When the pool robot scrapes along a wall or a step, its lower corners can touch the tiles. Design the guard for one hand of corner; each robot has two of this hand, so 40,000 a year.

Positions are fore-and-aft from the robot's middle, then height above the floor. Depths are from its centre plane.

The guard sits on a side panel with a 2.5 mm skin, whose outer face stands at 201 at height 32 and bows to 204 at height 66. The panel is cut away at the corner, below a line from (110, 27) to (157, 66) and, from there to its end, below height 66. It offers two 3.2 mm studs at (119, 43) and (144, 65), which point inward from shoulders at depth 197.8. Push-on clips, 9.7 mm across, go on them from inside and seat at 195.4. Further in, a roller flange, 36.5 mm in radius round (141, 42), turns with its outer face at depth 181.5. Between the two sits the roller's fixed bush, 16 mm in radius round (141, 43), with its face at depth 195. The 6.6 mm head of its lock screw, at (155, 51), reaches depth 197.9.

It must take knocks at 15 m/min from a 7.5 kg robot without marking the tiles, in chlorinated water and sun.

The guard has to give when it hits and spring back, so I mould it in TPU. It must be a polyether grade with a UV stabiliser, because polyester grades break down in water.

Its outer face is straight where the panel bows, and stands 0.8 to 1.3 mm proud of it. At its top it reaches depth 205.5, and the panel's widest place, at height 78, is at 204.5, so it meets a flat wall 1 mm before the panel does. Toward the toe it sinks 0.5 mm below the panel's face, so its own edge can't catch there. The panel's edge is left 0.5 mm proud of it, and can still catch on a tile's edge when this corner leads, so the panel's edge must be bevelled down to the guard's face. Above height 50 the guard's own sloping edge stands proud instead, by up to 1.3 mm at the top, and can catch when this corner trails. There the guard must be bevelled down to the panel's face.

A hollow in the back, 4.1 mm deep, thins the section, lets the face yield and clears the head of the bush's screw by 1.6 mm. The section is still uneven: the face over the hollow is 2.7 mm thick near the toe and 5.7 mm at the top, where it may show sink. At the nose a lip 2.8 to 3.5 mm thick turns inward to depth 186, round the open corner, and stays 4.5 mm clear of the roller's flange.

A tongue, 2.4 mm thick, reaches behind the panel and fills the space between the stud shoulders and the clips. Its two 3.5 mm holes drop over the 3.2 mm studs. The clips hold it from inside, so no fastener shows or touches the pool wall.

The part in CadQuery (millimetres):

```python
"""Left corner guard."""

import math
import cadquery as cq

FLANK = [(200, 26), (204.5, 80), (187, 178)]
PANEL_FOOT = 32
GUARD = [(116, PANEL_FOOT), (157, PANEL_FOOT), (173.5, 52), (173.5, 66), (157, 66)]
GUARD_BACK, GUARD_TONGUE, GUARD_PEGS = 195.4, 2.4, [(119, 43), (144, 65)]
FRAME_Y = 185
FLAP_PEG = 3.2


def lean(length, angle):
    return length * math.tan(math.radians(angle))


def outline(shape, inset=0):
    """The corners of a polygon, moved in by inset."""
    corners = [cq.Vector(*p) for p in shape]
    hand = math.copysign(1, sum(a.cross(b).z for a, b in zip(corners, corners[1:] + corners[:1])))
    inward = [cq.Vector(0, 0, hand).cross(b - a).normalized() for a, b in zip(corners, corners[1:] + corners[:1])]
    moved = [p + (inward[k - 1] + inward[k]) * (inset / (1 + inward[k - 1].dot(inward[k]))) for k, p in enumerate(corners)]
    return [(p.x, p.y) for p in moved]


def pad(shape, start, end, draft, inset=0):
    """The x, z polygon carried along y from start to end, narrowing by its draft."""
    return (
        cq.Workplane("XZ", origin=(0, start, 0))
        .polyline(outline(shape, inset)).close()
        .workplane(offset=start - end)
        .polyline(outline(shape, inset + lean(abs(end - start), draft))).close()
        .loft(ruled=True)
    )


def beyond(point, normal, size):
    """All that lies on that side of a plane."""
    return cq.Workplane(cq.Plane(origin=point, normal=normal)).rect(size, size).extrude(size)


def flank_y(z):
    """Where the bowed side stands at that height."""
    arc = cq.Edge.makeThreePointArc(*[cq.Vector(0, y, h) for y, h in FLANK])
    center = arc.arcCenter()
    return center.y + math.sqrt(arc.radius() ** 2 - (z - center.z) ** 2)


def make_left_guard():
    toe, _, nose, brow, crest = GUARD
    proud = 1.4
    outside = (
        cq.Workplane("YZ", origin=(100, 0, 0))
        .polyline([(flank_y(z) + proud, z) for z in (PANEL_FOOT - 2, brow[1] + 2)] + [(215, brow[1] + 2), (215, PANEL_FOOT - 2)])
        .close()
        .extrude(90)
    )
    a = cq.Vector(toe[0], flank_y(toe[1]) - 0.5, toe[1])
    b = cq.Vector(toe[0] + 11, flank_y(toe[1]) + proud, toe[1])
    c = cq.Vector(crest[0], flank_y(crest[1]) + proud, crest[1])
    lip = [(brow[0] - 3.5, brow[1]), brow, nose, (165, 41.7), (162.5, 43.8), (nose[0] - 3.5, 53)]
    tongue = (
        cq.Workplane("XZ", origin=(0, GUARD_BACK, 0))
        .polyline([(toe[0] + 2, toe[1] + 1), (crest[0] + 1, crest[1] - 0.5), (145, 73), (110, 44)])
        .close()
        .extrude(-GUARD_TONGUE)
    )
    pegs = (
        cq.Workplane("XZ", origin=(0, GUARD_BACK, 0))
        .pushPoints(GUARD_PEGS)
        .circle((FLAP_PEG + 0.3) / 2)
        .extrude(-3)
    )
    return (
        pad(GUARD, GUARD_BACK, 210, 1.5)
        .cut(outside)
        .cut(beyond(a, (c - a).cross(b - a), 200))
        .cut(beyond((nose[0] - 2, flank_y(nose[1]) + proud, nose[1]), (1, 1, -0.1), 200))
        .cut(pad(GUARD, GUARD_BACK, 199.5, 2, 4))
        .union(pad(lip, GUARD_BACK, FRAME_Y + 1, 1.5))
        .union(tongue)
        .cut(pegs)
    )


result = make_left_guard()
```
